- Sits on a claw's roll shaft between two ball bearings and keeps them from being squeezed when a gear is pressed home behind them.
- Shaft: 30 mm.
- Bearings: 30 × 42 × 7 mm. Their inner rings are about 33.8 mm across at the shoulder. Each outer ring has a 1.5 mm flange at its far end.
- The flanges lie against the two faces of a housing 30.9 mm thick.
- The pair must keep 0.1 mm of end float after assembly.
- Load: the pressing force, about 7 kN, passes from one inner ring to the other.
- Sealed and greased.
- One in each machine, 100 machines a year.

Length is what matters. The flanges must stand 30.9 + 0.1 = 31 mm apart. Each bearing adds 7 − 1.5 = 5.5 mm inside its flange, so 20 mm is left for the spacer. Housing and bearings scatter by more than a few hundredths, so the ring is faced to the measured parts.

Without it, the 7 kN would go through the balls into the outer rings and dent the races.

The outside is 33.8 mm, level with the inner rings' shoulders: any larger and it would rub the seals. The bore is 30.1 mm, free on the shaft. That gives 186 mm² of wall and 7,000 / 186 = 38 MPa, so it hardly shortens under the press.

It is a plain turned ring in 42CrMo4, with both ends square to the bore and one small chamfer.

CAD program (CadQuery, mm):

```python
"""Spindle spacer."""

import cadquery as cq

CLAW_FRONT = 164
ROLL_BLOCK_X = 130
SPINDLE_D = 30
BEARINGS = {"32004": (20, 42, 15), "3001": (12, 28, 12), "F6804": (20, 32, 7), "F6806": (30, 42, 7), "688": (8, 16, 5), "6801": (12, 21, 5)}
LEAD_IN = 0.4

outside = SPINDLE_D + 3.8
bore = SPINDLE_D + 0.1
length = CLAW_FRONT - ROLL_BLOCK_X - 2 * BEARINGS["F6806"][2]

ring = (
    cq.Workplane("XY")
    .circle(outside / 2)
    .extrude(length)
    .faces(">Z")
    .edges()
    .chamfer(LEAD_IN)
    .faces(">Z")
    .workplane()
    .hole(bore)
)

result = ring
```
